Four wood screws hold a guitar's neck to its body from behind. This part keeps their heads from sinking into the soft wood.
- Screws: 4 mm, with 90° countersunk heads of 8 mm, at the corners of a rectangle 32 mm across and 48 mm along the neck. Datum: its centre.
- Each screw is tightened to about 500 N. The strings add up to 125 N to two of them.
- The wood is mahogany, which crushes at about 7 MPa across the grain.
- The flat wood ends 25 mm to one side of the datum and 36 mm toward the neck.
- It rubs against the player's clothes and is exposed to sweat.
- Yearly need: 300.

A bare 8 mm head presses on about 35 mm² of wood round its screw: 500 N gives some 14 MPa, twice what mahogany takes. A plate of 48 × 62 mm gives each screw over 700 mm², and the pressure falls below 1 MPa.

It is laser-cut from DC01 steel, 2.5 mm thick, then drilled and countersunk. The countersinks are 1.6 mm deep, so 0.9 mm of straight hole remains under each head and the edge doesn't cut into the screw. The heads end flush. Holes of 4.8 mm leave the screws some play, so the neck's pilot holes decide where they go.

Corners of 5 mm radius, tumbled edges and chrome keep it smooth against clothes and safe from sweat.

The model, in FreeCAD:

```python
"""Neck plate."""

import FreeCAD as App
import Part
from FreeCAD import Vector

NECK_SINK = (4.8, 8)
NECK_SCREWS = [(x, y) for x in (-16, 16) for y in (186, 234)]
NECK_PLATE = (48, 62, 2.5)
NECK_PLATE_Y = (NECK_SCREWS[0][1] + NECK_SCREWS[1][1]) / 2

width, length, thickness = NECK_PLATE
plate = Part.makeBox(width, length, thickness, Vector(-width / 2, -length / 2, 0))
corners = [e for e in plate.Edges if abs(e.tangentAt(e.FirstParameter).z) > 0.9]
plate = plate.makeFillet(5, corners)

hole_r, sink_r = (d / 2 for d in NECK_SINK)
sink_depth = sink_r - hole_r  # 90 degree countersink
for x, y in NECK_SCREWS:
    y -= NECK_PLATE_Y
    plate = plate.cut(Part.makeCylinder(hole_r, thickness + 2, Vector(x, y, -1)))
    plate = plate.cut(
        Part.makeCone(hole_r, sink_r, sink_depth, Vector(x, y, thickness - sink_depth))
    )

result = plate
Part.show(result)
```
